Design the driven gear of a right-angle pair in a robot's wrist. It turns the input of the reducer that bends the hand.

Its mate has module 3 and 30 teeth, a 12 mm face and hardened flanks, and the ratio is 1:1 at 90°. From the point where the axes cross, the reducer's 20 mm input shaft runs from 39 to 58 mm, where it has a 40 mm shoulder. The reducer's face stands at 57 mm, with a 40.1 mm hole round that shoulder. The shaft carries a 6 x 6 x 12 mm key, seated 3.5 mm deep. The gear has to be assembled with a shim-adjusted mate, so its own position is fixed by that shoulder. The bore of the housing around it is 104 mm.

Peak torque is 24.4 N m, reversing, at up to 1,600 rpm in grease. One per robot, 1,000 robots a year.

A 1:1 pair means 30 teeth of module 3 here too, on a 90 mm pitch diameter. The tips reach 94 mm, inside the 104 mm bore.

The mate is hardened and the load reverses, so this gear is 16MnCr5: turned, its teeth milled, then case-hardened. The flanks aren't ground afterward, so the tooth gaps are cut slightly wide to leave play for distortion. At peak, 24.4 N m on a mean radius of 41 mm is 600 N, about 46 MPa at the root of a 12 mm face.

A 38 mm hub runs back to 58 mm from the crossing point and rests on the shaft's shoulder, which sets the gear's place. Its last millimetre lies in the reducer's 40.1 mm hole, with 1 mm to spare all round. The front face lies at 38.7 mm, just past the shaft's end. The bore is ground after hardening with 0.03 mm of interference; it centres the gear, and a broached 6 mm keyway carries the torque.

The part in CadQuery (millimetres):

```python
"""Bend mitre wheel."""

import math
import cadquery as cq

GEAR_PRESS = 0.03  # interference of a keyed gear's ground bore
SMALL_KEY = (6, 6, 3.5)  # DIN 6885 A: width, height, seat; seat: depth in the shaft
BIG_MITRE = (3, 30, 12)
WHEEL_MITRE_BACK = 58


def keyway_top(d, key):
    _, height, seat = key
    return d / 2 + height - seat + 0.3


BACKLASH = 0.15  # room for the hardening of flanks that are milled and not ground


def gap_flank(module, teeth, steps=6):
    """One flank of a tooth gap that is centred on +x, from the root out past the tip: (radius, angle in radians)."""
    pitch, pressure = module * teeth / 2, math.radians(20)
    base, root = pitch * math.cos(pressure), pitch - 1.25 * module
    involute = lambda r: math.tan(a := math.acos(min(base / r, 1))) - a
    half = math.pi / 2 / teeth + BACKLASH / 2 / pitch - involute(pitch)
    low = max(base, root)
    radii = [low + (pitch + 1.1 * module - low) * k / steps for k in range(steps + 1)]
    return [(r, half + involute(r)) for r in [root] * (root < base) + radii]


def mitre_flank(module, teeth):
    """One flank of a mitre gear's gap on its back cone, from root to tip; the apex is the origin."""
    pitch, points = module * teeth / 2, []
    for r, angle in gap_flank(module, teeth * math.sqrt(2), 4):
        rise = (r - pitch * math.sqrt(2)) / math.sqrt(2)
        points.append(cq.Vector(pitch + rise, r * angle + 0.06, pitch - rise))
    return [points[0], points[-3], points[-1]]


def mitre_blank(mitre, bore_d, hub_d, back):
    """Half section of a mitre gear; z runs from the apex toward the hub."""
    module, teeth, width = mitre
    pitch, slant = module * teeth / 2, module / math.sqrt(2)
    inner = 1 - width / (pitch * math.sqrt(2))
    tip, heel = (pitch + slant, pitch - slant), (pitch - 2.2 * slant, pitch + 2.2 * slant)
    toe = (inner * (pitch - 1.25 * slant), inner * (pitch + 1.25 * slant))
    return [
        (bore_d / 2, toe[1]),
        toe,
        (inner * tip[0], inner * tip[1]),
        tip,
        heel,
        (hub_d / 2, heel[1]),
        (hub_d / 2, back),
        (bore_d / 2 + 0.5, back),
        (bore_d / 2, back - 0.5),
    ]


def mitre_gear(mitre, bore_d, hub_d, back):
    module, teeth, _ = mitre
    blank, flank = mitre_blank(mitre, bore_d - GEAR_PRESS, hub_d, back), mitre_flank(module, teeth)
    sections = []
    for size in (0.68, 1.06):
        left = [p * size for p in flank]
        right = [cq.Vector(p.x, -p.y, p.z) for p in left]
        rim = [
            cq.Edge.makeThreePointArc(*left),
            cq.Edge.makeLine(left[2], right[2]),
            cq.Edge.makeThreePointArc(*right[::-1]),
            cq.Edge.makeLine(right[0], left[0]),
        ]
        sections.append(cq.Wire.assembleEdges(rim))
    gap = cq.Solid.makeLoft(sections, True)
    gaps = (
        cq.Workplane("XY")
        .polarArray(0, 180 / teeth, 360, teeth)
        .eachpoint(lambda place: gap.moved(place))
    )
    start = blank[0][1]
    keyway = (
        cq.Workplane("XY", origin=(0, 0, start))
        .box(keyway_top(bore_d, SMALL_KEY), SMALL_KEY[0], back - start, centered=(False, True, False))
    )
    return (
        cq.Workplane("XZ")
        .polyline(blank)
        .close()
        .revolve(360, (0, 0, 0), (0, 1, 0))
        .cut(gaps)
        .cut(keyway)
    )


BEND_MITRE_WHEEL = (BIG_MITRE, 20, 38, WHEEL_MITRE_BACK)

result = mitre_gear(*BEND_MITRE_WHEEL)
```
